- Landing gear for one side of a 72 kg spraying drone.
- Datum: the ground under the middle of the aircraft; x forward, y outward, z up.
- Two vertical sockets in the frame, 22.4 mm across, at x = ±265, y = 164, from z = 392 to 428. An M5 screw crosses each at z = 408, along y.
- Cross braces to the other side clamp on at (299, 182, 260) and (−322, 194, 175).
- A hard landing puts 1,064 N on each of two feet.
- It must stand on rough ground with 60 mm ridges under its middle.
- Mud, rain and crop chemicals.
- 2,400 are needed a year, and left and right should be the same part.

One continuous tube makes both legs and the runner, so there are no joints near the mud. It is 22 x 2.5 mm aluminium, bent soft over a mandrel to a 48 mm radius and then aged to T6, because the hard temper could crack in bends this tight.

Each leg leaves its socket straight, then splays outward and endways through the brace point. The runner touches the ground on two flats and arches between them, with its underside 79 mm up, so a ridge doesn't rock it.

On flat ground the load can act up to 99 mm inside the outermost point of the lower bend. Taken as a plain cantilever, that is 1,064 × 99 = 105 N·m, and on a section modulus of 673 mm³ it gives 157 MPa. Yield is about 170 at the least, so a drop test must confirm it. The shape is symmetric fore and aft, so turning it round makes the other side. Two 5.5 mm cross holes take the leg screws.

The model, in CadQuery:

```python
"""Skid."""

import math
import cadquery as cq

BOTH = (1, -1)
SKID_D, SKID_WALL, SKID_BEND = 22, 2.5, 48
LEG_X, LEG_Y, LEG_TOP, LEG_KNEE, LEG_SCREW_Z = 265, 164, 428, 382, 408
FOOT_X, FOOT_IN_X, FOOT_Y, ARCH_X, ARCH_Y, ARCH_Z = 367, 232, 218, 158, 206, 90

SKID_HALF = [(LEG_X, LEG_Y, LEG_TOP), (LEG_X, LEG_Y, LEG_KNEE), (FOOT_X, FOOT_Y, SKID_D / 2), (FOOT_IN_X, FOOT_Y, SKID_D / 2), (ARCH_X, ARCH_Y, ARCH_Z)]
SKID_PATH = SKID_HALF + [(-x, y, z) for x, y, z in SKID_HALF[::-1]]
SKID_HOLES = [(k * LEG_X, LEG_SCREW_Z) for k in BOTH]


def bent(points, radius):
    """A wire through the points, its corners rounded to the bend radius."""
    corners = [cq.Vector(*p) for p in points]
    edges = []
    last = corners[0]
    for before, corner, after in zip(corners, corners[1:], corners[2:]):
        come, go = (corner - before).normalized(), (after - corner).normalized()
        back = radius * math.tan(come.getAngle(go) / 2)
        start, end = corner - come * back, corner + go * back
        edges.append(cq.Edge.makeLine(last, start))
        edges.append(cq.Edge.makeTangentArc(start, come, end))
        last = end
    edges.append(cq.Edge.makeLine(last, corners[-1]))
    return cq.Wire.assembleEdges(edges)


skid = (
    cq.Workplane("XY", origin=SKID_PATH[0])
    .circle(SKID_D / 2)
    .circle(SKID_D / 2 - SKID_WALL)
    .sweep(bent(SKID_PATH, SKID_BEND))
)

screw_holes = (
    cq.Workplane("XZ", origin=(0, LEG_Y, 0))
    .pushPoints(SKID_HOLES)
    .circle(5.5 / 2)
    .extrude(SKID_D, both=True)
)

result = skid.cut(screw_holes)
```
